A toothed belt drives a robot's elbow reducer through this shaft, at up to 0.51 N m in an emergency stop and with about 90 N of belt pull. Measured outward from the inner face of the cover's 6 x 13 x 5 ball bearing, the wave generator (6 mm bore, two M3 set screws at right angles at -10) lies from -12 to -2.3, a 4 x 9 x 4 bearing that floats in the output from -21 to -17, a 2 mm spacer from 5 to 7, and the pulley from 7 to 22, with its belt centred at 10.5, a 2 x 2 x 10 key from 10.5 to 20.5, and two M4 set screws at 18.5, one of them on the key. The cover's bearing must locate the shaft and the wave generator must not feel the belt; 800 a year, running in grease.

Two bearings, one either side of the wave generator, keep the belt's pull off it. The shaft is C45, turned, with its journals ground.

It is Ø6 for most of its 43 mm. A Ø7.4 collar between wave generator and cover bearing gives both a shoulder, and with the spacer and pulley on the other side it fixes the shaft lengthwise. The inner end is a Ø4 journal, 0.004 mm over size, so its bearing stays on the shaft and slides in its seat. The cover's bearing is tight in the cover, so here the shaft slides through it.

A 4 mm flat, 0.5 deep, takes one of the wave generator's set screws. A key seat, milled 1.2 deep, drives the shaft from the pulley's key. The belt pulls 8 mm beyond the bearing's middle: 90 x 8 = 720 N mm, or 34 MPa on Ø6. Torque adds 23 MPa in the Ø4.8 core at the key seat.

The part in build123d (millimetres):

```python
"""Input shaft 14. z points outward; the inner face of the cover's bearing, from which the brief measures, lies at z = 8."""

import math
from functools import cache
from typing import NamedTuple
from build123d import *

STOCK = 2  # on machined faces of castings
SNUG = 0.008
END_FLOAT = 0.6
EDGE = 0.4  # lead-in of bores, pilots and shaft ends
PITCH = {2: 0.4, 2.5: 0.45, 3: 0.5, 4: 0.7, 5: 0.8, 6: 1}


class Reducer(NamedTuple):
    """A strain wave cup set and what the maker builds round it. z = 0 is the circular spline's seat; the output lies below."""

    size: int
    torque: float
    spline: tuple  # outside, width, bolt circle, screws, thread
    cup: tuple  # pitch diameter, depth, boss, bore, bolt circle, thread
    wave: tuple  # hub, its length, shaft, set screw
    roller: tuple  # crossed roller bearing: bore, outside, width, rollers' circle
    body: float
    flange: tuple  # outside, bolt circle, screws, thread
    clamp: float  # bolt circle of the clamp ring
    hub: tuple  # outside, bolt circle, thread, dowel
    seal: tuple
    inner: tuple  # ball bearing inside the cup
    outer: tuple  # ball bearing in the cap
    room: float  # round the cup
    plate: float  # bearing plate
    washer: float  # cup washer
    bolt: int  # length of the flexspline's screws
    rim: float  # top of the housing, with the O-ring
    spacer: tuple  # between the cap's bearing and the pulley: bore, outside, length
    clip: tuple  # retaining ring of the cap's bearing: groove, its width, the ring's thickness and wall, the cap's land and groove together
    nose: float = 10  # from the output bearing to the hub's face
    land: float = 1  # from the clamp ring's inner face to the lip seal's seat

    @property
    def skin(self):
        return 0.012 * self.cup[0]

    @property
    def boss_top(self):
        return round(7 * self.skin - self.cup[1], 1)

    @property
    def roller_top(self):
        return -self.cup[1] - self.plate

    @property
    def roller_low(self):
        return self.roller_top - self.roller[2]

    @property
    def face(self):
        return self.roller_low - self.nose

    @property
    def washer_top(self):
        return self.boss_top + self.washer

    @property
    def pilot_top(self):
        return round(self.washer_top - self.inner[2] - END_FLOAT, 1)

    @property
    def pin_held(self):
        """The flexspline's dowels sit so deep in the hub."""
        return round(CUP_PIN[1] + CUP_PIN_SHORT - self.boss_top + self.roller_top, 1)

    @property
    def seal_seat(self):
        return self.roller_low - SPIGOT - self.land

    @property
    def cap_bearing(self):
        return self.spline[1] + CAP_RELIEF + self.clip[4]

    @property
    def pulley_z(self):
        return self.cap_bearing + self.outer[2] + self.spacer[2]

    @property
    def motor_pulley_z(self):
        return self.pulley_z - PULLEY_OFFSET

    @property
    def keyed(self):
        """The shoulder's and the elbow's drives carry the arm's weight: they have keys, ten screws and two dowels, and a pinned flexspline."""
        return self.size > 11


R14 = Reducer(14, 10, (50, 6, 44, 6, 3), (35.56, 18.5, 23, 11, 17, 4), (14.6, 4, 6, 3), (25, 41, 8, 32.5), 56, (69.5, 63, 6, 3), 48.5, (30, 23, 3, 3), (30, 37, 4), (4, 9, 4), (6, 13, 5), 37.5, 2.5, 6.5, 18, 3.2, (6, 7.5, 2), (13.7, 0.6, 0.46, 1.1, 1.4))
SPIGOT = 1.5
FLAT = 0.5
CUP_PIN, CUP_PIN_SHORT = (3, 12), 0.3  # two hardened dowels in each keyed drive's flexspline; they end so far under the cup washer
CAP_RELIEF = 0.6
PULLEY_OFFSET = 0.5
WAVE_SHORT = 0.3  # the wave generator ends so far below the cup's rim
PULLEY_FACE = 6.6
PULLEY_RIM = 0.7
PULLEY_W = PULLEY_FACE + 2 * PULLEY_RIM
PULLEY_HUB, SHAFT_KEY, KEY_SEAT = (5, 7), (2, 10), 1.2  # wall and length of a hub; DIN 6885 A, 2 x 2 x 10
X = Vector(1, 0, 0)
Y = Vector(0, 1, 0)
Z = Vector(0, 0, 1)


def facing(at, out):
    """The plane through at that looks toward out; its x is the piece's x where it can be."""
    out = Vector(out)
    along = Y if abs(out.X) > 0.9 else X
    return Plane(origin=at, x_dir=along - out * along.dot(out), z_dir=out)


def corners(at, out, width, height):
    plane = facing(at, out)
    return [plane.from_local_coords((a * width / 2, b * height / 2)) for a, b in ((-1, -1), (1, -1), (1, 1), (-1, 1))]


def rod(at, out, d, length, draft=0.0):
    """A round boss from at toward out; with draft it narrows that way."""
    plane = facing(at, out)
    return Solid.make_cone(d / 2, d / 2 - draft * length, length, plane) if draft else Solid.make_cylinder(d / 2, length, plane)


def spun(points):
    """A solid of revolution about z from (radius, z)."""
    return Solid.revolve(Face(Wire.make_polygon([(r, 0, z) for r, z in points])), 360, Axis.Z)


class Cut(NamedTuple):
    """A machined feature. at: its places on the face that looks toward out; over: the stock above that face."""

    kind: str
    out: Vector
    at: list
    d: float
    depth: float = 0
    over: float = 0
    through: bool = False
    arc: tuple = ()
    name: str = ""
    drilled: float = 0  # a tapped hole that is drilled on as a passage


def pocket(name, out, at, width, height, radius, over=STOCK + 1):
    """A pocket with round corners and its floor at at."""
    points = corners(at, out, width - 2 * radius, height - 2 * radius)
    return Cut("pocket", out, [p for k, p in enumerate(points) if all((p - q).length > 1e-6 for q in points[:k])], 2 * radius, over=over, name=name)


def drill_size(cut):
    """Diameter and full-diameter depth of the drilled hole."""
    d = {"tap": round(cut.d - PITCH.get(cut.d, 0), 2), "ream": round(cut.d) - 0.2}.get(cut.kind, cut.d)
    return d, cut.drilled or cut.depth + (0.3 if cut.through else {"tap": 2.5 * PITCH.get(cut.d, 0), "ream": 0.8}.get(cut.kind, 0))


POINT = math.tan(math.radians(20))  # 140 degree drills


def cutter(cut):
    """What a machined feature takes away."""
    r, top = cut.d / 2, cut.over + 0.01
    plane = facing(cut.at[0], cut.out)
    if cut.kind in ("face", "pocket"):
        xs, ys = zip(*((p.X, p.Y) for p in map(plane.to_local_coords, cut.at)))
        width, height = max(xs) - min(xs) + cut.d, max(ys) - min(ys) + cut.d
        with BuildSketch() as floor:
            with Locations(((max(xs) + min(xs)) / 2, (max(ys) + min(ys)) / 2)):
                if len(cut.at) == 1:
                    Circle(r)
                elif len(cut.at) == 2:
                    SlotOverall(max(width, height), cut.d, rotation=90 * (height > width))
                else:
                    RectangleRounded(width, height, r) if r else Rectangle(width, height)
        return [plane * Solid.extrude(floor.face(), Z * cut.over)]
    if cut.kind == "groove":
        with BuildSketch() as floor:
            with BuildLine(mode=Mode.PRIVATE) as path:
                CenterArc((0, 0), cut.arc[0], cut.arc[1], cut.arc[2] - cut.arc[1])
            SlotArc(path.wire(), cut.d)
        return [plane * Solid.extrude(floor.face().moved(Pos(0, 0, -cut.depth)), Z * (cut.depth + 0.01))]
    if cut.kind == "spot":
        shape = spun([(0, 0), (r, 0), (r, cut.over), (0, cut.over)])
    elif cut.kind == "sink":
        shape = spun([(0, top), (r + cut.depth + top, top), (0, -cut.depth - r)])
    elif cut.kind in ("bore", "chamfer"):
        low = -cut.depth - 0.3 * cut.through
        shape = spun([(0, top), (r + EDGE + top, top), (r, -EDGE), (r, low), (0, low)])
    else:
        d, depth = drill_size(cut)
        mouth = [(r + 0.3 + top, top), (r, -0.3)] if cut.kind == "ream" else [(r, top)]
        wall = [(r, -depth)] if cut.through or cut.kind == "drill" else [(r, -cut.depth), (d / 2, -cut.depth), (d / 2, -depth)]
        shape = spun([(0, top), *mouth, *wall, (0, -depth - POINT * d / 2)])
    return [facing(p, cut.out) * shape for p in cut.at]


def machine(cuts):
    """Cuts the features from the part that is being built."""
    for cut in cuts:
        add(cutter(cut), mode=Mode.SUBTRACT)


class Turned(NamedTuple):
    """A turned piece: its steps (diameter, from z, to z) outside and inside, and what is milled and drilled afterwards."""

    outside: list
    inside: list = []
    cuts: list = []
    edge: float = EDGE
    grooves: list = []  # for O-rings: diameter, from z, to z
    recesses: list = []  # the same in a bore, for retaining rings

    def section(self):
        """Half the section as (radius, z), with every outer corner broken."""
        low, high = self.outside[0][1], self.outside[-1][2]
        hollow = [(d / 2, z) for d, z0, z1 in self.inside[::-1] for z in (z1, z0)] or [(0, high), (0, low)]
        points = [Vector(d / 2, z) for d, z0, z1 in self.outside for z in (z0, z1)] + [Vector(*p) for p in hollow]
        out = []
        for a, b, c in zip(points[-1:] + points, points, points[1:] + points[:1]):
            edge = min(self.edge, 0.4 * (a - b).length, 0.4 * (c - b).length)
            out += [b + (a - b).normalized() * edge, b + (c - b).normalized() * edge] if b.X and (b - a).cross(c - b).Z > 0 else [b]
        return [(round(p.X, 3), round(p.Y, 3)) for p in out]


def steps(z, *rows):
    """Steps from z upward, each given as (diameter, up to z)."""
    return [(d, z0, z1) for (d, z1), z0 in zip(rows, [z, *(row[1] for row in rows)])]


def turned(piece):
    with BuildPart() as part:
        with BuildSketch(Plane.XZ):
            Polygon(*piece.section(), align=None)
        revolve(axis=Axis.Z)
        for d, z0, z1 in piece.grooves:
            add(spun([(d / 2, z0), (d, z0), (d, z1), (d / 2, z1)]), mode=Mode.SUBTRACT)
        for d, z0, z1 in piece.recesses:
            add(rod(Z * z0, Z, d, z1 - z0), mode=Mode.SUBTRACT)
        machine(piece.cuts)
    return part.part


def pulley_length(keyed):
    return PULLEY_W + PULLEY_HUB[1] * keyed


def key_middle():
    """From the pulley's inner face."""
    return pulley_length(True) - SHAFT_KEY[1] / 2 - 1.5


def input_shaft(r):
    """Carries the wave generator on a flat and the pulley on a key or a flat; the cap's bearing, between collar and spacer, locates it"""
    d, (small, _, width) = r.wave[2], r.inner
    inner, outer = [(small + SNUG / 2, r.washer_top), (1.3 * small, r.washer_top + 1)], [(d + 1.4, r.cap_bearing), (d - SNUG / 2, r.pulley_z + pulley_length(r.keyed))]
    outside = steps(r.washer_top - width, *inner, (d, r.spline[1] - WAVE_SHORT), *outer)
    flats = [pocket("flat", X, (d / 2 - FLAT, 0, z), d + 6, 4, 2, 1) for z in [-r.wave[1] / 2] + [r.pulley_z + PULLEY_W / 2] * (not r.keyed)]
    seat = pocket("key seat", X, (d / 2 - KEY_SEAT, 0, r.pulley_z + key_middle()), *SHAFT_KEY, SHAFT_KEY[0] / 2, KEY_SEAT + 0.2)
    return Turned(outside, [], flats + [seat] * r.keyed, 0.3)


@cache
def make_input_shaft_14():
    return turned(input_shaft(R14))


result = make_input_shaft_14()
```
